Four of these a year, two per robot. The piece stiffens a corner post that carries a slide rail and, at one corner, a belt.

The post is a pine board, 95 mm wide, 20 mm thick and 420 mm tall. It is weak across its thickness, and there a belt pulls with up to 46 N, 410 mm above the table. Seen with the post's back face toward you, the outer edge is on the left, and your piece stands along it, flush.

The post has two dowels, 8 mm across, standing 18 mm out of its back face. They are 10 mm in from the outer edge, at 110 and 360 mm above the table.

The base's side wall, 88 mm high and 20 mm thick, butts on the post 20 mm in from the outer edge. It must be fixed to your piece. A groove in the wall's far side starts 55 mm up; keep screws below it. Indoor use.

The post alone has a second moment of 95 x 20³ / 12 = 63,000 mm⁴. A strip 35 mm deep and 20 mm wide, glued behind its edge, makes an L-section of about 520,000 mm⁴, some eight times as stiff against the belt. The 20 mm width is what the side wall leaves free.

It is pine like the post, so both move alike along the glue line. It runs the full 420 mm, past the height where the belt pulls. A planed strip only needs sawing and drilling.

Two 8 mm holes in the middle of the narrow face take the dowels. They are 19 mm deep for 18 mm of dowel, and they hold the strip in place while the glue sets. Two 4.5 mm holes cross the strip 22 mm from the post, 14 and 48 mm up, countersunk on the outer side. Their screws pull the wall in, below its groove.

CAD program (build123d, mm):

```python
"""Mirrored batten."""

from collections import namedtuple
from build123d import *

ON_BASE = (Align.CENTER, Align.CENTER, Align.MIN)
TIMBER = 20
POST_H = 420
BATTEN_W = 35
LEFT, RIGHT, FRONT, REAR = -412, 340, -236, 335  # outer sides; inner faces of the posts
APRON_SCREW_Z, DOWEL_Z, DOWEL_D, DOWEL_L, DOWEL_IN = (14, 48), (110, 360), 8, 30, 12
RAIL_X = (-347, 275)
Bore = namedtuple("Bore", "at along d depth sink", defaults=(0,))
Screw = namedtuple("Screw", "at way d length")


def ahead(point, way, distance):
    return tuple(p + w * distance for p, w in zip(point, way))


def through(screws, thick, sunk=True):
    """Clearance holes in the piece under the heads."""
    return [Bore(s.at, s.way, round(s.d + 0.5, 1), thick, 2 * s.d * sunk) for s in screws]


def seen_from(origin, holes):
    return [h._replace(at=ahead(h.at, origin, -1)) for h in holes]


Corner = namedtuple("Corner", "x y in_x in_y rail")
CORNERS = [Corner(LEFT, FRONT, 1, 1, RAIL_X[0]), Corner(RIGHT, FRONT, -1, 1, RAIL_X[1]), Corner(RIGHT, REAR, -1, -1, RAIL_X[1]), Corner(LEFT, REAR, 1, -1, RAIL_X[0])]
BATTEN_AT = [(c.x + c.in_x * TIMBER / 2, c.y + c.in_y * BATTEN_W / 2, 0) for c in CORNERS]
BATTEN_SCREWS = [[Screw((c.x, c.y + c.in_y * 22, z), (c.in_x, 0, 0), 4, 35) for z in APRON_SCREW_Z] for c in CORNERS]
DOWELS = [[(c.x + c.in_x * TIMBER / 2, c.y, z) for z in DOWEL_Z] for c in CORNERS]


def batten_holes(k):
    dowels = [Bore(p, (0, CORNERS[k].in_y, 0), DOWEL_D, DOWEL_L - DOWEL_IN + 1) for p in DOWELS[k]]
    return seen_from(BATTEN_AT[k], through(BATTEN_SCREWS[k], TIMBER) + dowels)


def drill(holes):
    for size in dict.fromkeys((h.d, h.depth, h.sink) for h in holes):
        d, depth, sink = size
        with Locations(*[Plane(h.at, z_dir=h.along) for h in holes if (h.d, h.depth, h.sink) == size]):
            Cylinder(d / 2, depth, align=ON_BASE, mode=Mode.SUBTRACT)
            if sink:
                Cone(sink / 2, d / 2, (sink - d) / 2, align=ON_BASE, mode=Mode.SUBTRACT)


k = 1

with BuildPart() as batten:
    Box(TIMBER, BATTEN_W, POST_H, align=ON_BASE)
    drill(batten_holes(k))

result = batten.part
```
